A sliding skid on a pipe tool is pushed outward by one long coil spring, and the spring needs a housing below the skid. Measure from the outer face of the panel, which has a 36.4 mm hole for it. The spring is 30 mm across and 114 mm long when free, with 11.6 N/mm, and must be 72 mm long at rest. The skid's underside then stands 10 mm above the panel, and the spring's top sits in a pocket 10 mm deep in it. The skid can sink until it touches the panel; round the pocket it has a recess 44 mm across and 2.5 mm deep. A beam's flat face lies 55 mm below the panel's outer face. Everything is under water and must drain. 36 a year.

The spring sets the depth: 72 mm, less the 10 mm pocket and the 10 mm gap, leaves 52 mm below the panel's face. A 3 mm floor brings the underside to 55 mm, where it meets the beam and is backed up by it.

I turn the cup from acetal, which doesn't corrode and lets the coils rub without scoring. It is 36 mm outside and bored 31.5 mm, so the spring has 0.75 mm of play all round.

A flange 42 mm across and 2 mm thick hangs it in the panel, and disappears into the skid's recess when the skid is right down. The spring then gives 52 x 11.6 = 603 N. Even if the flange carried it all, it would bear with under 2 MPa on the panel, and the wall would see 2.5 MPa. A 14 mm hole in the floor leaves a broad seat for the coil. The beam covers this hole, and between two flat faces water would only seep out through the joint. So a groove 4 mm wide and 1.5 mm deep is milled right across the underside through the hole, and lets the water out at both sides of the cup, whichever way it is turned in the panel. The 1.5 mm of floor left over the groove has only its 4 mm to span under the coil.

The part in CadQuery (millimetres):

```python
"""Spring well."""

import cadquery as cq

LEAD_IN = 0.5
GUARD_TRAVEL = 10
GUARD_FITTED = 72
WELL_BORE = 31.5
WELL_D = 36
WELL_FLANGE_D = 42
WELL_FLANGE_T = 2
WELL_FLOOR = 3
WELL_DRAIN_D = 14
WELL_GROOVE_W = 4
WELL_GROOVE_DEPTH = 1.5
GUARD_POCKET = 10
WELL_DEPTH = GUARD_FITTED - GUARD_POCKET - GUARD_TRAVEL

WELL_END = -WELL_DEPTH - WELL_FLOOR

well = (
    cq.Workplane("XY")
    .circle(WELL_D / 2)
    .extrude(WELL_END)
    .edges("<Z")
    .chamfer(1)
    .union(cq.Workplane("XY").circle(WELL_FLANGE_D / 2).extrude(WELL_FLANGE_T))
    .faces(">Z")
    .workplane(origin=(0, 0, 0))
    .hole(WELL_BORE, WELL_FLANGE_T + WELL_DEPTH)
    .faces(">Z")
    .edges(cq.selectors.RadiusNthSelector(0))
    .chamfer(LEAD_IN)
    .faces(">Z")
    .workplane(origin=(0, 0, 0))
    .hole(WELL_DRAIN_D)
)

# The drain's way out, between the underside and the beam
well = well.cut(
    cq.Workplane("XY", origin=(0, 0, WELL_END))
    .box(2 * WELL_D, WELL_GROOVE_W, 2 * WELL_GROOVE_DEPTH)
)

result = well
```
